Two bearing blocks for an overhung pinion stand on this plate, in the drive of a rail cart. One is needed left and one right, 120 a year.

Zero is on the shaft, midway between the blocks. x points to the girder and y to the driven axle. The blocks sit at x = ±72, each with M16 bolts at y = ±105 and 10 mm dowels at y = ±78. The plate's top is 73 mm below the shaft. At a start the outer block pulls or pushes with 26 kN, the inner one with 9 kN the other way.

It is welded to two 20 mm legs below at x = ±42, a bracket at y = -145, a hanger at y = 202 that ends at x = 57, and the girder's web at x = 267. A weld fillet lies just below it there. Keep clear of a gear at x = 117 to 177 (radius 174 about y = 222, at shaft height) and of a girder rib from y = -53 onward.

The pinion must not move out of mesh, so I carry the plate across to the girder's web instead of ending it at the legs. Only a strip at the front can get there. The rib begins at y = -53, so the tie is 65 wide and stops at -80. From there the edge slopes back to x = 108, which passes the gear's face by 9 mm. At the back it narrows to the hanger's end.

The outer block overhangs its leg by 20 mm. Over the 255 mm length of a block's foot, 26 kN gives about 31 MPa in 20 mm plate. That thickness also gives the tapped M16 holes 1.25 diameters of thread.

The girder end is bevelled 6 mm on both edges. This clears the fillet and takes the weld, and it lets the same plate be turned over for the other side. It is laser-cut from S235. Threads are cut in the welded frame, and dowel holes are reamed through the lined-up blocks.

The part in CadQuery (millimetres):

```python
"""Stool top. Here z = 0 is the middle of the plate's thickness, 83 below the shaft. Its end at the girder is bevelled, which clears the weld fillet below it"""

import cadquery as cq

LEDGE = 25
FAR_HATCH_W = 780
HEAVY_T = 20
WHEEL_X = 755
AXLE_Y = 1665
BOX_W = 180
WEB_IN_X = WHEEL_X - BOX_W / 2
BEAM_FLANGE = 90
WEB_BEVEL = 6  # on both edges of the end that meets the girder's web
MODULE = 6
GEAR_TEETH = 56
PINION_TEETH = 18
LINE_Y = AXLE_Y - MODULE * (GEAR_TEETH + PINION_TEETH) / 2
BED_Y1 = 1675
PILLOW_BOLTS = 210
PILLOW_PITCH = 144
STOOL_X = 398
PILLOW_DOWELS = [(0, -78), (0, 78)]
DOWEL_D = 10
STOOL_L = 216
STOOL_FRONT = 145
STOOL_TIE_W = 65
HANGER_Y = BED_Y1 - HEAVY_T
STOOL_BACK = HANGER_Y - HEAVY_T / 2 - LINE_Y
STOOL_HOLES = [(u * PILLOW_PITCH / 2, v * PILLOW_BOLTS / 2) for u in (-1, 1) for v in (-1, 1)]
STOOL_DOWELS = [(u * PILLOW_PITCH / 2 + x, y) for u in (-1, 1) for x, y in PILLOW_DOWELS]

half, web, hanger = STOOL_L / 2, WEB_IN_X - STOOL_X, FAR_HATCH_W / 2 - LEDGE + BEAM_FLANGE - STOOL_X
corners = [(-half, -STOOL_FRONT), (web, -STOOL_FRONT), (web, STOOL_TIE_W - STOOL_FRONT), (half, 40), (half, STOOL_FRONT), (hanger, STOOL_BACK), (-half, STOOL_BACK)]

top = (
    cq.Workplane("XY")
    .polyline(corners)
    .close()
    .extrude(HEAVY_T / 2, both=True)
    .edges(cq.selectors.NearestToPointSelector((half, 40, 0)))
    .fillet(40)
    .edges(cq.selectors.NearestToPointSelector((half, STOOL_FRONT, 0)))
    .fillet(20)
    .faces(">X")
    .edges("|Y")
    .chamfer(WEB_BEVEL)
)
top = (
    top.faces(">Z")
    .workplane(origin=(0, 0, 0))
    .pushPoints(STOOL_HOLES)
    .hole(16)
    .faces(">Z")
    .workplane(origin=(0, 0, 0))
    .pushPoints(STOOL_DOWELS)
    .hole(DOWEL_D - 0.02)
)

result = top
```
